The greased gear of a robot joint needs a seal housing on its fixed ring. An assembler must also be able to turn that ring, reached from one open side, until its screw holes line up.

Datum: the fixed ring's front face, z = 0, rearwards positive.

- Fixed ring: steel, 60.6 mm outside; free from z = 0 to 6, where the carrier begins.
- Lip seal: 58 mm outside, 3 mm wide, directly ahead of the fixed ring. It runs on a 52 mm drum turning at up to 35 rpm.
- Room: a 66 mm bore. A bearing ends at z = -3.35; its outer ring is 63 mm inside.
- The gear reaches about 80 °C, so surface for cooling is welcome.
- No gear torque passes through this part.
- 500 a year.

A slim ring bonded over the gear ring does the job without drilling into the gear. It is 7075, bored for seal and gear ring in one chucking so that the lip runs true, then hobbed on an arbor.

The seal seat is 58 mm and 3 mm deep. Behind it, a 60.63 mm bore grips the gear ring over 5.5 mm. The ring ends 0.5 mm short of the carrier, so it cannot hold the gear ring off its seat.

Outside are 86 teeth of module 0.7, slanted at 20°. A tool in the opening can push on them to turn the gear ring, and they add cooling surface. Their tips reach 65.5 mm in the 66 mm bore. Under the roots about 0.8 mm of wall remains, enough for a part that carries no gear load.

The front 2.5 mm is a plain 62 mm land, smaller than the 63 mm bore of the bearing's outer ring, so the two cannot rub.

The part in CadQuery (millimetres):

```python
"""Toothed ring; z = 0 is its own front face, 3 mm ahead of the fixed ring's, and z points rearwards."""

import math
import cadquery as cq

SLIP = 0.03
BREAK = 0.3


def polar(radius, angle):
    return radius * math.cos(math.radians(angle)), radius * math.sin(math.radians(angle))


def tip_diameter(module, count, helix):
    return module * (count / math.cos(math.radians(helix)) + 2)


DRUM_SEAL = (52, 58, 3)  # on hard anodising, at 0.1 m/s
SPLINE_D = 60.6
TOOTHED = 8.5
TOOTHED_LAND_D = 62
RING_TEETH, RING_TEETH_FROM = (0.7, 86, -20), 2.5
TOOTHED_OUTSIDE = [(TOOTHED_LAND_D, 0, BREAK), (TOOTHED_LAND_D, RING_TEETH_FROM), (tip_diameter(*RING_TEETH), RING_TEETH_FROM, BREAK), (tip_diameter(*RING_TEETH), TOOTHED, BREAK)]
TOOTHED_INSIDE = [(DRUM_SEAL[1], 0, BREAK), (DRUM_SEAL[1], DRUM_SEAL[2]), (SPLINE_D + SLIP, DRUM_SEAL[2]), (SPLINE_D + SLIP, TOOTHED, BREAK)]


def half_section(outside, inside):
    """The section of a turned piece, with its chamfers, ready to revolve about z."""
    corners = [*outside, *reversed(inside)]
    places = [cq.Vector(c[0] / 2, c[1]) for c in corners]
    points = []
    for i, (corner, place) in enumerate(zip(corners, places)):
        if len(corner) == 3:
            for neighbour in (places[i - 1], places[(i + 1) % len(places)]):
                points.append(place + (neighbour - place).normalized() * corner[2])
        else:
            points.append(place)
    return cq.Workplane("XZ").polyline([(p.x, p.y) for p in points]).close()


def tooth_gap(module, count, helix):
    """The outline of the room between two involute teeth of 20 degrees, about the x axis."""
    pitch = tip_diameter(module, count, helix) / 2 - module
    pressure = math.atan(math.tan(math.radians(20)) / math.cos(math.radians(helix)))
    radii = pitch - 1.25 * module, pitch, pitch + 1.25 * module
    rolls = [math.acos(pitch * math.cos(pressure) / radius) for radius in radii]
    halves = [90 / count + math.degrees(math.tan(roll) - roll - math.tan(pressure) + pressure) for roll in rolls]
    left, right = ([polar(radius, side * half) for radius, half in zip(radii, halves)] for side in (1, -1))
    return (
        cq.Workplane("XY")
        .moveTo(*left[0])
        .threePointArc(left[1], left[2])
        .lineTo(*right[2])
        .threePointArc(right[1], right[0])
        .close()
        .val()
    )


def hobbed_gap(teeth, start, end):
    """One gap from z = start to end, slanted by the helix."""
    module, _, helix = teeth
    twist = math.degrees((end - start) * math.tan(math.radians(helix)) / (tip_diameter(*teeth) / 2 - module))
    outline = tooth_gap(*teeth)
    ends = [
        outline.moved(cq.Location((0, 0, z), (0, 0, 1), turn))
        for z, turn in ((start, 0), (end, twist))
    ]
    return cq.Solid.makeLoft(ends, True)


gap = hobbed_gap(RING_TEETH, RING_TEETH_FROM, TOOTHED)
gaps = cq.Workplane("XY").polarArray(0, 0, 360, RING_TEETH[1]).eachpoint(lambda loc: gap.moved(loc))

ring = half_section(TOOTHED_OUTSIDE, TOOTHED_INSIDE).revolve(360, (0, 0, 0), (0, 1, 0))
result = ring.cut(gaps)
```
